Design the closed lower end of a pallet truck's lift cylinder. All heights are above the foot pin's axis.

Below you is the foot eye, a 19 mm plate, 42 mm wide, ending at 28, where it is welded on. The lugs round it reach 21. Above you is the barrel, 60.3 mm outside with a honed 50 mm bore, also welded on. The piston must come to rest at 83, on your top face, and must start again from there under load.

Oil comes in from one side through an M14 × 1.5 taper fitting, at up to 110 bar and 5 l/min. If the piston reaches its upper stop, the full 21.6 kN pulls the barrel away from you. The cylinder works indoors, with many lifts a shift. 200 a year.

The piece closes the bore, holds the port and stops the piston, so I turn it solid from S355 bar, which welds well to the eye and barrel.

The body is 60.3 mm across, like the barrel, from 28 to 58. A 49.6 mm spigot then runs up inside the bore to 83. It backs the weld, and its 25 mm length keeps the piston and its seal off the stretch of bore that welding distorts.

Base and barrel are bevelled by 4.5 mm for a vee weld. At the upper stop, 21.6 kN on that ring gives about 27 MPa.

The port is at height 41, in solid metal below the weld, and is tapped after welding so that heat can't spoil the thread. A 6 mm cross hole and an 8 mm oilway lead to the top, with oil at under 3 m/s. There a pocket 36 mm wide and 1.5 mm deep lets oil under the resting piston.

The model, in CadQuery:

```python
"""Cylinder base."""

import math
import cadquery as cq

BARREL_D = 60.3
BORE_D = 50
BASE_Z = 28
PORT_Z = 41
BARREL_Z = 58
PISTON_Z = 83
WELD_BEVEL = 4.5  # on base and barrel: a vee through the wall, backed by the spigot
PORT = (14, 1.5)


def blind_hole(d, depth):
    """A drilled hole, down from the origin, that ends in the drill's point."""
    point = d / 2 / math.tan(math.radians(59))
    return (
        cq.Workplane("XZ")
        .polyline([(0, 0), (d / 2, 0), (d / 2, -depth), (0, -depth - point)])
        .close()
        .revolve(360, (0, 0), (0, 1))
    )


def port_hole(d, depth):
    """A blind hole into the side of the base, along -y."""
    return blind_hole(d, depth).rotate((0, 0, 0), (1, 0, 0), -90).translate((0, PORT_FACE, PORT_Z))


OILWAY, PORT_DEPTH, PORT_FACE = 8, 15, BARREL_D / 2
OIL_POCKET = (36, 1.5)  # lets the oil under the seated piston
SPIGOT_R = (BORE_D - 0.4) / 2
BASE_PROFILE = [
    (0, BASE_Z),
    (BARREL_D / 2 - 1, BASE_Z),
    (BARREL_D / 2, BASE_Z + 1),
    (BARREL_D / 2, BARREL_Z - WELD_BEVEL),
    (BARREL_D / 2 - WELD_BEVEL, BARREL_Z),
    (SPIGOT_R, BARREL_Z),
    (SPIGOT_R, PISTON_Z - 1),
    (SPIGOT_R - 1, PISTON_Z),
    (OIL_POCKET[0] / 2, PISTON_Z),
    (OIL_POCKET[0] / 2, PISTON_Z - OIL_POCKET[1]),
    (0, PISTON_Z - OIL_POCKET[1]),
]

base = cq.Workplane("XZ").polyline(BASE_PROFILE).close().revolve(360, (0, 0), (0, 1))
base = base.cut(blind_hole(OILWAY, PISTON_Z - PORT_Z + 4).translate((0, 0, PISTON_Z)))
base = base.cut(port_hole(PORT[0], PORT_DEPTH))  # DIN 3852-1 form Z port
base = base.cut(port_hole(PORT[0] - PORT[1], PORT_DEPTH + 4))
base = base.cut(cq.Workplane("XZ", origin=(0, PORT_FACE, PORT_Z)).circle(6 / 2).extrude(PORT_FACE))

result = base
```
